This panel closes the rear end of a kitchen machine's base, 420 mm wide and 160 mm high, and takes the mains entry; 400 are needed a year, and it is wiped with wet cloths and touched by hand. With x from the middle and z from a floor that lies 3 mm above the lower edge, it is held by M5 threads at x = ±196 and ±65, z = 144, and at x = ±170, z = 34, against a foam strip along the sides and top. It carries an M16 cable gland at (165, 70), a 12 mm fuse holder at (120, 120), a rocker switch for a 19.2 x 12.9 mm cut-out at (70, 120) and an earth stud at (160, 120), and it must let warm air out under a hood 150 mm wide and 90 mm high, centred at (-85, 80).

A flat panel does all this, so it stays a single laser-cut blank of 1.5 mm 304, with no bends and no coat to chip under wet cloths. It covers the full 420 x 160 mm end, with 3 mm corner radii.

The six screw holes are 6 mm for M5, because the threads sit in two separately made pieces and need the play. The gland and fuse holes are 0.2 mm over their threads.

For the air I cut twelve upright slots of 70 x 4 mm at 12 mm pitch. Together they open about 33 cm², and they span 136 mm, so they lie wholly under the hood.

Hands meet the outline when the panel comes off, so the cut edges are broken by 0.3 mm with a brush.

The model, in build123d:

```python
"""Rear panel. Mains entry, fuse, switch and vents"""

from build123d import *

SHEET = 1.5
EDGE_BREAK = 0.3  # brushed onto the cut edges that a hand meets
BASE_W = 420
BASE_H = 160
PAN_T = 3
TOP = BASE_H - PAN_T
PANEL_SCREW_X, PANEL_SCREW_Z = 196, TOP - 13
REAR_SCREW_X = 65
VENTS_AT = (-85, 80)
EAR_X = 170
EAR_Z = 34
INLET, FUSE, SWITCH = (165, 70), (120, 120), (70, 120)  # x, z on the rear panel


def holes(points, d):
    """Round holes in the sketch at hand."""
    with Locations(*points):
        Circle(d / 2, mode=Mode.SUBTRACT)


def break_edges(sheet, t, size, covered=lambda edge: False):
    """Chamfers the cut edges of the sheet at hand on both faces, but for round holes and covered edges. Size 0 leaves it as the laser cuts it."""
    if size:
        normals = {}
        for face in sheet.faces():
            for edge in face.edges():
                normals.setdefault(edge, []).append(face.normal_at(edge @ 0.5))
        cut = [edge for edge, n in normals.items() if abs(n[0].dot(n[-1])) < 0.01 and abs(edge.length - t) > 0.001]
        chamfer([edge for edge in cut if not edge.is_closed and not covered(edge)], size)


FRAME_SCREWS = [(k * x, PANEL_SCREW_Z) for x in (PANEL_SCREW_X, REAR_SCREW_X) for k in (-1, 1)]


def end_panel():
    with BuildSketch() as panel:
        with Locations((0, BASE_H / 2 - PAN_T)):
            RectangleRounded(BASE_W, BASE_H, 2 * SHEET)
        holes(FRAME_SCREWS[:2], 6)
    return panel.sketch


edge_break = EDGE_BREAK

with BuildPart() as panel:
    with BuildSketch():
        add(end_panel())
        holes([*FRAME_SCREWS[2:], *[(k * EAR_X, EAR_Z) for k in (-1, 1)]], 6)
        holes([INLET], 16.2)
        holes([FUSE], 12.2)
        with Locations(SWITCH):
            Rectangle(19.2, 12.9, mode=Mode.SUBTRACT)
        with Locations(VENTS_AT), GridLocations(12, 0, 12, 1):
            SlotOverall(70, 4, rotation=90, mode=Mode.SUBTRACT)
    extrude(amount=SHEET)
    break_edges(panel, SHEET, edge_break)

result = panel.part
```
